Design the anchor for a hand screw that holds down the rear edge of a robot's lid. There are two per robot, at 600 a year.

It stands on an aluminium cross member, 20 mm deep. Take the member's outer top edge as datum, y outward and z up. The lid's 2 mm rim hangs with its inner face at y 2, and the lid's underside is at z 28. The rim reaches down to z 4, and the lid swings on a pin at y -654.5, z 2. A foam seal ends at y -15. The screw is stainless, M6 along y at z 14.5, with a 90 degree cone that needs a seat 9 mm across. A 2 mm undercut parts the cone from the thread. A long collar beyond the cone holds the rim.

Welding can leave the chassis 3 mm too long, and the rim must still swing past. A downward pull on the robot's water arm, when it stands to one side, can lift one screw with about 150 N, and the seal's push comes on top. Rain and wash water reach it.

The load is small, so clearance and a good thread decide the shape. I saw it from 20 by 12 mm flat bar in 6061-T6, which welds to the member, and cut it 23 mm high. That leaves 5 mm under the lid.

The outer face sits at y -2, which is 4 mm from the closed rim, or 1 mm when the chassis is 3 mm too long. The rim's arc takes 0.3 mm of that at the block's top edge, so it swings past with 3.7 mm, and still with 0.7 mm on the long chassis. The back is then at y -14, just clear of the seal.

The M6 hole goes right through the 12 mm. Less the 1.5 mm cone seat, 10.5 mm of thread remains, and the screw's undercut leaves 8.5 mm of it in use. That is 1.4 diameters, enough for a screw that untrained hands turn often, as long as it is greased: a stainless screw in a wet aluminium thread corrodes the thread and can seize. Water-resistant grease goes on before the screw is first fitted, and again at each service. The countersink leaves 4 mm of metal above it and 5.5 at each side. Drilling the seat and thread in one jig keeps the cone in line with the thread; how square it stands to the rim is set when the block is welded on.

The model, in build123d:

```python
"""Lid block. A thumb screw's cone seats in its countersink; the lid touches it nowhere.
The origin lies at the foot of its outer face, in mid-width: y 0 here is the brief's y -2, and z 0 is the member's top.
PROFILE_Z, LID_SCREW_Z and LID_BLOCK_TOP count from the surface that the robot stands on, 118 below the member's top."""

from build123d import *

PROFILE_H = 80
PROFILE_Z = 78
PROFILE_TOP = PROFILE_Z + PROFILE_H / 2
NARROW_BAR = 20
BAR_T = 12
LID_SCREW_Z = 132.5
LID_BLOCK_TOP = 141
THUMB_D = 6
THUMB_SINK = 9
X, Y, Z = Vector(1, 0, 0), Vector(0, 1, 0), Vector(0, 0, 1)


def on(x, y, z, up=Z, across=None):
    """A place whose z axis points along up."""
    return Location(Plane((x, y, z), x_dir=across or (Y if abs(Vector(up).X) > 0.9 else X), z_dir=up))


with BuildPart() as block:
    Box(NARROW_BAR, BAR_T, LID_BLOCK_TOP - PROFILE_TOP, align=(Align.CENTER, Align.MAX, Align.MIN))
    with Locations(on(0, 0, LID_SCREW_Z - PROFILE_TOP, Y)):
        CounterSinkHole(THUMB_D / 2, THUMB_SINK / 2, BAR_T, 90)

result = block.part
```
